Two vertical masts carry rotors and powder hoppers in front of a machine's arm, and they must be tied back to a 20 mm thick steel flange. The masts' rear faces stand 240 mm in front of it. The joint can use the flange's height, from its lower edge to 1,185 mm above, and a width of 250 mm across the outsides of the masts. The load is 1.1 t, centred 0.33 m in front of the flange, with 0.55 kNm of twist when one hopper is full and the other empty. The rotors turn at up to 750 rpm, so stiffness counts. One such tie goes on each side: eight a year.

Stiffness decides here. The load's 3.6 kNm gives under 1 MPa in two plates of full height, so strength would allow far less metal. An open truss would be lighter, but it means many short pieces and welds for a gap of only 240 mm.

Each tie is therefore a plain plate, 240 x 1,185 x 10 mm, laser-cut from S355. It is welded to the flange along one long edge and to a mast along the other, so the masts are held over that whole height and can't nod. With cross plates between them at top and bottom, the two form a box that also takes the twist. No holes weaken it, and left and right are the same piece.

CAD program (CadQuery, mm):

```python
"""Neck side."""

import cadquery as cq

ARM_H = 940
ARM_Z = 3660
ARM_END = 2415
END_T = 20
ARM_BOTTOM = ARM_Z - ARM_H / 2
NECK_T = 10
MAST_Y = 2675
PLATFORM_Z = 4375
NECK_Y = ARM_END + END_T
NECK_H_PLATE, NECK_L = PLATFORM_Z - ARM_BOTTOM, MAST_Y - NECK_Y

side = cq.Workplane("YZ").rect(NECK_L, NECK_H_PLATE, centered=False).extrude(NECK_T)

result = side
```
